The hub joins a tyre to the driven axle of a toy car. All distances are from the tyre's middle plane, inboard toward the car.

- Axle: its keyed end starts 32 mm inboard and is 8.5 mm long, 7.9 mm round with two flats 6.4 mm apart. Moulding marks up to 0.5 mm proud may stand on its end face, in line between the flats. It has a hole for a 2.3 x 8 mm tapping screw with a 4.4 mm head.
- Chassis: the hub passes an 11.6 mm hole in a wall from 21.6 to 23 mm inboard. It should run clear, and bear there only under heavy load.
- Tyre: two beads of 40.1 mm bore, straight from 8.6 to 10.3 mm on each side of the middle.
- Outboard room: 20 mm.

A child fits the screw. Torque reaches 0.1 N m, and a leaning child puts 55 N on the tyre. We build 100,000 a year.

The axle's end lies deep inside the car, so the hub is a domed drum with a long boss. ABS, injection moulded, gives both in one piece.

The boss is 10.6 mm at its end and about 10.8 mm in the chassis wall, so it runs 0.4 mm clear. When 55 N pushes it onto the wall, the moment is 55 × 21.6 = 1,190 N mm. Round the key socket that is at most about 14 MPa.

The socket has 0.1 mm of play on the key. A 2 mm web behind it takes the screw's head, with a relief 0.6 mm deep for the moulding marks. The screw drops down a well 36 mm deep, too deep to aim by eye, so a funnel leads its tip into the 2.5 mm hole.

The drum is 41 mm across and stretches the tyre's beads by 0.9 mm. A band 0.5 mm proud between them keeps the tyre in place. The drum's wall is 1.1 mm thick and its face 1.6 mm.

The model, in build123d:

```python
"""Rear hub. z runs outboard from the tyre's middle plane, so what lies inboard has a negative z."""

from math import asin, cos, degrees, radians, sin, tan
from build123d import *

WALL = 1.5
DRAFT = 1
RIB_DRAFT = 0.6
INSIDE_R = WALL / 2
LEAD_IN = 0.4
CLEAR_D = 2.5
WELL_D = 4.8
FUNNEL_D = 3.8  # leads a screw's tip into its hole at the foot of a deep well
TYRE_W = 24
WHEEL_X = 52
HUB_R, HUB_CROWN, HUB_WALL, HUB_FACE_T, HUB_BAND = 20.5, 14.5, 1.1, 1.6, 0.5
HUB_MOUTH_D, BEAD_W = 6.6, 2.8
DIMPLE_AT, DIMPLE_D, DIMPLE_DEPTH = 11.5, 11, 0.6
AXLE_D = 8
REAR_HUB_X = 20
HUB_BOSS_D = 10.6
REAR_KEY = (AXLE_D - 0.1, 6.4, 2)
KEY_L, KEY_PLAY, KEY_WEB = 8.5, 0.1, 2
GATE_RELIEF = (2.4, 0.6)  # width and depth of the room for the moulding marks on the axle's end


def lean(height, angle=DRAFT):
    """How far a drafted face moves over a height."""
    return abs(height) * tan(radians(angle))


def drafted(sketch, z0, z1, angle=DRAFT):
    """The sketch at true size on z0, drawn in by the draft toward z1."""
    with BuildPart() as prism:
        extrude(sketch, abs(z1 - z0), dir=(0, 0, 1), taper=angle)
        if z1 < z0:
            mirror(about=Plane.XY, mode=Mode.REPLACE)
    return prism.part.translate((0, 0, z0))


def turned(points, at=(0, 0)):
    """A round body about z, from its (radius, z) outline."""
    with BuildPart() as body:
        with BuildSketch(Plane.XZ):
            Polygon(*points, align=None)
        revolve(axis=Axis.Z)
    return body.part.translate((*at, 0))


def post(d, tip, root, at=(0, 0), angle=RIB_DRAFT):
    """A drafted boss or core pin, d across at its tip."""
    return turned([(0, tip), (d / 2, tip), (d / 2 + lean(tip - root, angle), root), (0, root)], at)


def bore(d, mouth, end, at=(0, 0), lead=LEAD_IN):
    """A straight hole with a lead-in."""
    way = 1 if end > mouth else -1
    return turned([(0, mouth), (d / 2 + lead, mouth), (d / 2, mouth + way * lead), (d / 2, end), (0, end)], at)


def key_outline(key, play=0):
    """Section of a shaft's end: a hexagon, or two flats."""
    d, flats, count = key
    with BuildSketch() as outline:
        if count == 6:
            RegularPolygon((flats + play) / 2, 6, major_radius=False)
        else:
            Circle((d + play) / 2)
            Rectangle(2 * d, flats + play, mode=Mode.INTERSECT)
    return outline.sketch


def key_socket(key, mouth, face):
    """A hub's keyed socket, the web behind it and the screw's well up to the face."""
    seat = mouth + KEY_L + KEY_WEB
    with BuildPart() as room:
        add(drafted(key_outline(key, KEY_PLAY), mouth, mouth + KEY_L, RIB_DRAFT))
        add(drafted(key_outline(key, KEY_PLAY + LEAD_IN), mouth, mouth + LEAD_IN, 30))
        if key[2] == 6:
            fillet(room.edges().filter_by(Plane.XY, reverse=True), INSIDE_R)
        else:  # room for the gates' marks on the shaft's end
            with BuildSketch(mode=Mode.PRIVATE) as relief:
                SlotOverall(key[0] - 0.3, GATE_RELIEF[0])
            add(drafted(relief.sketch, mouth + KEY_L, mouth + KEY_L + GATE_RELIEF[1]))
        add(bore(CLEAR_D, seat, mouth + 1, lead=(FUNNEL_D - CLEAR_D) / 2))
        add(post(WELL_D, seat, face))
    return room.part


key = REAR_KEY
boss_x = REAR_HUB_X

rim, band, end = TYRE_W / 2 - 1.5, TYRE_W / 2 - 1.5 - BEAD_W, boss_x - WHEEL_X
edge = (HUB_R - 1.6, rim + 1.9)
dome_r = (edge[0] ** 2 + (HUB_CROWN - edge[1]) ** 2) / (2 * (HUB_CROWN - edge[1]))
inner = HUB_R - HUB_WALL
with BuildPart() as wheel:
    with BuildSketch(Plane.XZ) as section:
        with BuildLine():
            CenterArc((0, HUB_CROWN - dome_r), dome_r, 90, -degrees(asin(edge[0] / dome_r)))
            RadiusArc(edge, (HUB_R, rim), 2)
            Polyline((HUB_R, rim), (HUB_R, band), (HUB_R + HUB_BAND - 0.15, band - 0.5), (HUB_R + HUB_BAND, 0), (HUB_R + HUB_BAND - 0.15, 0.5 - band),
                     (HUB_R, -band), (HUB_R - 0.06, -rim - 0.8), (inner + 0.1, -rim - 0.8), (inner - 0.15, edge[1] - HUB_FACE_T))
            RadiusArc((inner - 0.15, edge[1] - HUB_FACE_T), (0, HUB_CROWN - HUB_FACE_T), -dome_r)
            Line((0, HUB_CROWN - HUB_FACE_T), (0, HUB_CROWN))
        make_face()
        boss, root = HUB_BOSS_D / 2, HUB_CROWN - 1
        Polygon((0, end), (boss, end), (boss + lean(root - end, RIB_DRAFT), root), (0, root), align=None)
        fillet([section.vertices().sort_by_distance((r, edge[1] - HUB_FACE_T))[0] for r in (boss, inner)], INSIDE_R)
    revolve(axis=Axis.Z)
    ball = (DIMPLE_D ** 2 / 4 + DIMPLE_DEPTH ** 2) / (2 * DIMPLE_DEPTH) * 1.6
    reach, slope = dome_r + ball - DIMPLE_DEPTH, DIMPLE_AT / dome_r
    for k in range(3):
        with Locations(Rot(0, 0, 120 * k + 30) * Pos(reach * sin(slope), 0, HUB_CROWN - dome_r + reach * cos(slope))):
            Sphere(ball, rotation=(90, 0, 0), mode=Mode.SUBTRACT)
    add(key_socket(key, end, HUB_CROWN + 1), mode=Mode.SUBTRACT)
    add(post(WELL_D, HUB_CROWN - (HUB_MOUTH_D - WELL_D) / 2, HUB_CROWN, angle=45), mode=Mode.SUBTRACT)

result = wheel.part
```
